Two angular-contact bearings, 80 × 100 × 10 mm and mounted back to back, carry a robot's forearm in a Ø100 mm bore. Something must hold their outer rings apart, with 54 mm between the facing sides. Inside it, a steel spacer of Ø86 mm and 53.98 mm length turns with the inner rings; the 0.02 mm difference sets the bearings' preload. A cap at the end of the bore clamps the stack of outer rings with about 15 kN. The space is greased and closed. Each robot has one such pair of bearings, and 100 robots are built a year.

The preload is only 0.02 mm, so the length and how little it gives matter more than strength.

A ring of Ø99.8 outside and Ø93 inside slides into the bore with 0.1 mm all round and clears the turning spacer by 3.5 mm. Its section is 1,030 mm², so 15 kN presses it to about 15 MPa. In steel the 54 mm then shorten by 15 / 210,000 × 54 ≈ 0.004 mm. Aluminium would lose three times that, more than half of the preload. Steel also expands with heat just as the inner spacer does.

C45 tube is turned to size, and the length is then ground to 54 mm, 0.02 mm longer than the inner spacer. Turning alone would not hold that difference. All edges have a 0.3 mm chamfer, so that no burr gets between ring and bearing.

The part in build123d (millimetres):

```python
"""Outer spacer."""

import math
from typing import NamedTuple
from build123d import *

class Turned(NamedTuple):
    """A round piece along z: corners (diameter, z, chamfer) of its outside and of its bore, both from below."""
    outer: list
    inner: list = []


ROLL_BEARING, ROLL_BEARINGS_AT = (80, 100, 10), (104, 168)
SPACER_LENGTH = ROLL_BEARINGS_AT[1] - ROLL_BEARINGS_AT[0] - ROLL_BEARING[2]
OUTER_SPACER = Turned([(99.8, 0, 0.3), (99.8, SPACER_LENGTH, 0.3)], [(93, 0, 0.3), (93, SPACER_LENGTH, 0.3)])


def broken(points):
    """The corners of an outline, each chamfered by its third number."""
    out = []
    for before, here, after in zip(points[-1:] + points[:-1], points, points[1:] + points[:1]):
        if len(here) > 2 and here[2]:
            out += [tuple(a + (b - a) * here[2] / math.dist(here[:2], other[:2]) for a, b in zip(here[:2], other[:2])) for other in (before, after)]
        else:
            out.append(tuple(here[:2]))
    return out


def half_section(piece):
    inner = piece.inner or [(0, piece.outer[0][1]), (0, piece.outer[-1][1])]
    floor = [(0, inner[0][1]), (0, piece.outer[0][1])] if inner[0][1] > piece.outer[0][1] else []
    return broken([(d / 2, *rest) for d, *rest in piece.outer + inner[::-1] + floor])


def spin(points, plane=Plane.XY, mode=Mode.ADD, arc=360):
    with BuildSketch(Plane(plane.origin, plane.x_dir, -plane.y_dir)) as profile:
        Polygon(*points, align=None)
    revolve(profile.sketch, Axis(plane.origin, plane.z_dir), arc, mode=mode)


def turn(piece, plane=Plane.XY, mode=Mode.ADD):
    spin(half_section(piece), plane, mode)


def drill(*patterns):
    tools = []
    for h in patterns:
        steps = ([h.sink] if h.sink else []) + ([(h.d, h.thread)] if h.thread and not h.through else [])
        steps.append((h.d if h.through else h.drill, h.depth + 0.2 * h.through))
        points, top = [(0, 0.2)], -0.2
        for d, depth in steps:
            points, top = points + [(d / 2, -top), (d / 2, -depth)], depth
        with BuildPart() as tool:
            spin(points + [(0, -top - (0 if h.through else 0.18 * h.drill))])
        tools += [h.plane.location * Pos(x, y) * tool.part for x, y in h.points]
    add(tools, mode=Mode.SUBTRACT)


def turned(piece, *holes):
    with BuildPart() as part:
        turn(piece)
        if holes:
            drill(*holes)
    return part.part


result = turned(OUTER_SPACER)
```
